The sensor head of a robot car turns on a micro servo that hangs shaft down, and this foot holds the servo's horn still on a 3 mm deck. From the pan axis, the deck has two 3.2 mm holes 11 mm to each side; other boards start 22.5 mm ahead and 25.9 mm behind. The horn is a cross, 19.2 mm over arms 4.4 mm wide and 1.5 mm thick, with screw holes at 7 mm radius and a central screw that must be reached from below; the servo's case begins 8.4 mm above the horn's lower face. Stall torque is 0.18 N m, and the head weighs 34 g. Sold singly, the foot must also fit four holes on 31 × 27 mm. Output is 20,000 a year.

Torque has to pass from the horn to two holes in the deck. Ribs 1.5 mm high surround the cross with 0.1 mm of play, so the arms push on plastic and not only on the four small screws at 7 mm radius.

Below, two pegs 3 mm thick enter the deck's holes. At stall each takes 180/22 = 8.2 N. They are 2.6 mm long, shorter than the deck is thick, so a screw and washer from below clamp the deck instead of bottoming on the peg.

The plate is 37 × 33 × 3 mm, set 5 mm back from the axis, with corner holes on 31 × 27 mm for other decks. On a deck with those four holes alone the pegs would hold the plate 2.6 mm off. Feet sold singly therefore have both pegs cut flush with the underside before they are packed, and lie flat; the four corner screws, each 20.6 mm from the middle of their pattern, then take the torque with 180/(4 × 20.6) = 2.2 N each. The program builds this foot as `single` and the car's, with its pegs, as `result`. A round wall 23 mm across encloses the horn and ends 0.9 mm under the servo's case. A 5.2 mm hole gives access to the central screw.

ABS is moulded with the parting at the underside: cup and ribs on one side, pegs on the other.

The model, in CadQuery:

```python
"""Head base."""

import cadquery as cq

DRAFT = 0.6  # degrees, on moulded walls
PEG_Y = 11
SMALL_SCREW = 1.7
SMALL_HEAD_SINK = (3.4, 1.6)
BASE, BASE_R, BASE_HOLES, BASE_OFFSET = (37, 33, 3), 3, (31, 27), 5
CUP_D, CUP_WALL, CUP_TOP = 23, 1.2, 10.5
HORN_REACH, HORN_W, HORN_T, HORN_HUB, HORN_SCREW_R = 9.6, 4.4, 1.5, (7, 4), 7
PEG_D = 3
PEG_L = 2.6
PEG_SCREW_L = 5


def pairs(x, y):
    return [(x, y), (x, -y)]


def cross(grow=0):
    floor = cq.Workplane(origin=(0, 0, BASE[2]))
    arm = (
        floor.rect(2 * (HORN_REACH + grow), HORN_W + 2 * grow)
        .extrude(HORN_T)
        .edges("|Z")
        .fillet(1.5 + grow)
    )
    hub = cq.Workplane(origin=(0, 0, BASE[2])).circle(HORN_HUB[0] / 2 + grow).extrude(HORN_T)
    return arm.union(arm.rotate((0, 0, 0), (0, 0, 1), 90)).union(hub)


def make_head_base():
    plan = cq.Sketch().rect(*BASE[:2]).vertices().fillet(BASE_R)
    base = (
        cq.Workplane(origin=(-BASE_OFFSET, 0, 0))
        .placeSketch(plan)
        .extrude(BASE[2], taper=DRAFT)
        .faces(">Z")
        .edges()
        .fillet(0.4)
    )
    cup = (
        cq.Workplane("XZ")
        .polyline(
            [
                (CUP_D / 2 - CUP_WALL - 0.1, BASE[2]),
                (CUP_D / 2, BASE[2]),
                (CUP_D / 2 - 0.1, CUP_TOP),
                (CUP_D / 2 - CUP_WALL, CUP_TOP),
            ]
        )
        .close()
        .revolve(360, (0, 0), (0, 1))
    )
    ribs = cross(1.3).cut(cross(0.1))  # the ribs that key the horn
    base = (
        base.union(cup)
        .union(ribs)
        .copyWorkplane(cq.Workplane(origin=(0, 0, BASE[2])))
        .hole(2 * 2.6)
        .copyWorkplane(cq.Workplane("YX"))
        .polarArray(HORN_SCREW_R, 0, 360, 4)
        .cboreHole(SMALL_SCREW + 0.3, SMALL_HEAD_SINK[0], SMALL_HEAD_SINK[1], BASE[2])
        .copyWorkplane(cq.Workplane(origin=(-BASE_OFFSET, 0, BASE[2])))
        .rarray(*BASE_HOLES, 2, 2)
        .cboreHole(2.3, 4.2, 1)
    )

    peg = cq.Solid.makeCone(PEG_D / 2 - 0.05, PEG_D / 2, PEG_L)
    screw = cq.Solid.makeCone(0.43 * SMALL_SCREW, 0.38 * SMALL_SCREW, PEG_SCREW_L)
    feet = cq.Workplane(origin=(0, 0, -PEG_L)).pushPoints(pairs(0, PEG_Y))
    pegs = feet.eachpoint(lambda loc: peg.moved(loc), True)
    screws = feet.eachpoint(lambda loc: screw.moved(loc), True)
    return base.union(pegs).faces("<Z").edges().chamfer(0.3).cut(screws)


result = make_head_base()
```
